A spray nozzle hangs below each motor of a drone on a short rod that can give way when it hits crops or ground. The rod's lower, rigid part is needed.

Heights are from the lower end of the rubber boot that carries it.
- Boot: bore 20.1 mm, 49 mm long, bonded to the rod. A metal spigot fills its top 15 mm, and at least 8 mm of rubber must stay free to flex.
- Nozzle: shoulder at −77, with a plain 17.9 mm spigot standing 12 mm above it. It must be removable with a 19 to 21 mm hose clamp, 9 mm wide.
- Hose: 6 mm, arriving from one side at 45° downward. It meets the rod's surface at about −12 and runs on inside to the nozzle.
- Wet with crop chemicals. Light, as it hangs at the arm's end. 2,000 a year.

The boot and the hose clamp both want a 20 mm outside, and the nozzle's spigot wants an 18 mm bore. A standard 20 × 1 mm tube gives both, so the rod is sawn from 6061 stock and anodised against the spray.

It is 101 mm long: 77 mm below the boot and 24 mm bonded inside it. That leaves 10 mm of free rubber under the metal spigot.

The hose enters by a slot in one side only, 7 mm wide for a 6 mm hose. It is 22 mm long and starts 2 mm below the boot, which leaves room to feed the slanting hose in and turn it downward.

At the bottom a 1.5 mm saw cut runs across both walls, 14 mm up, just past the nozzle's spigot. The clamp can then close the tube on it, with no thread or screw.

The part in CadQuery (millimetres):

```python
"""Drop tube. Heights here are from its top end, which is 24 mm above the boot's lower end."""

import cadquery as cq

SLIT = 1.5
GEAR_D = 20
LIGHT_WALL = 1
DROP_L = 101
DROP_SLOT = (22, 7)
DROP_SLOT_Z = -37
DROP_SLIT_L = 14

tube = (
    cq.Workplane("XY")
    .circle(GEAR_D / 2)
    .circle(GEAR_D / 2 - LIGHT_WALL)
    .extrude(-DROP_L)
)
slot = (
    cq.Workplane("YZ")
    .center(0, DROP_SLOT_Z)
    .slot2D(*DROP_SLOT, angle=90)
    .extrude(-GEAR_D)
)
slit = (
    cq.Workplane("XY", origin=(0, 0, -DROP_L))
    .box(SLIT, 2 * GEAR_D, DROP_SLIT_L, centered=(True, True, False))
)

result = tube.cut(slot).cut(slit)
```
